Background: the front of a three-jaw air gripper has an opening over its cam, which this part covers. It also keeps a centre tube in place. Depths are from the front face of the gripper's head.
- Seat: round recess 34 across, 1 deep; nothing may stand proud.
- Jaws at 0/120/240°: 7.97 wide, inner ends at radius 11.5 and outer ends at 31.5 when closed, moving outward 4 mm.
- Moving parts beneath come up to depth 1.26.
- Tube: 7.0 across where it passes through, with a 7.9 shoulder at depth 1.3 that must not come out.
- Threads for countersunk M2 screws, heads 3.5 across, at radius 12.5, 60/180/300°.
- Load: seal drag on the tube, and knocks.
- 1,500 a year, in dry halls.

Flat, thin and exposed to knocks, this part suits 304 sheet: laser cut, countersunk in a jig, deburred and polished. Laser cutting needs no tool of its own.

The recess and the cam's travel settle the thickness at 1 mm: flush in front, with 0.26 mm left behind. The disc is 33.6 across, 0.2 clear all round.

Three notches 9 wide clear the jaws by 0.5 a side. They start at radius 10.5, 1 mm inside the closed jaws, and run out to the edge because the jaws reach past it, even when closed. Their corners are rounded to 0.5.

The 7.4 centre hole passes the tube's 7.0 end but catches its 7.9 shoulder by 0.25 all round. The screw holes are 2.4, countersunk to 3.7, so the heads sit flush.

The model, in OpenSCAD:

```openscad
// Cover plate. z = 0 is its rear face, at depth 1; z runs forward to the front face, at depth 0.

$fn = 96;
eps = 0.01;

jaw_angles = [0, 120, 240];
between_jaws = [60, 180, 300];
slot_neck_w = 9;
recess_d = 34;
plate_d = recess_d - 0.4;
plate_hole_d = 7.4;
plate_t = 1;
notch_r = 10.5;
notch_w = slot_neck_w;
notch_corner = 0.5;
cover_screw_r = 12.5;
cover_screw_head_d = 3.5;
cover_screw_rim = 0.1;
plate_screw_hole_d = 2.4;
plate_csk_d = cover_screw_head_d + 2 * cover_screw_rim;

// Places on a circle.
module around(r, angles) {
    for (a = angles)
        rotate([0, 0, a])
            translate([r, 0, 0])
                children();
}

module round_corners(r) {
    offset(r = r)
        offset(delta = -r)
            children();
}

module plate_outline() {
    round_corners(notch_corner)
        difference() {
            circle(d = plate_d, $fn = 192);
            around(notch_r, jaw_angles)
                round_corners(notch_corner)
                    translate([0, -notch_w / 2])
                        square([plate_d / 2, notch_w]);
        }
}

// Through hole with a 90 degree countersink in the front face.
module countersunk_hole() {
    csk_depth = (plate_csk_d - plate_screw_hole_d) / 2;

    translate([0, 0, -eps])
        cylinder(d = plate_screw_hole_d, h = plate_t + 2 * eps);
    translate([0, 0, plate_t - csk_depth])
        cylinder(r1 = plate_screw_hole_d / 2, r2 = plate_csk_d / 2 + eps, h = csk_depth + eps);
}

module plate() {
    difference() {
        linear_extrude(plate_t)
            plate_outline();
        translate([0, 0, -eps])
            cylinder(d = plate_hole_d, h = plate_t + 2 * eps);
        around(cover_screw_r, between_jaws)
            countersunk_hole();
    }
}

plate();
```
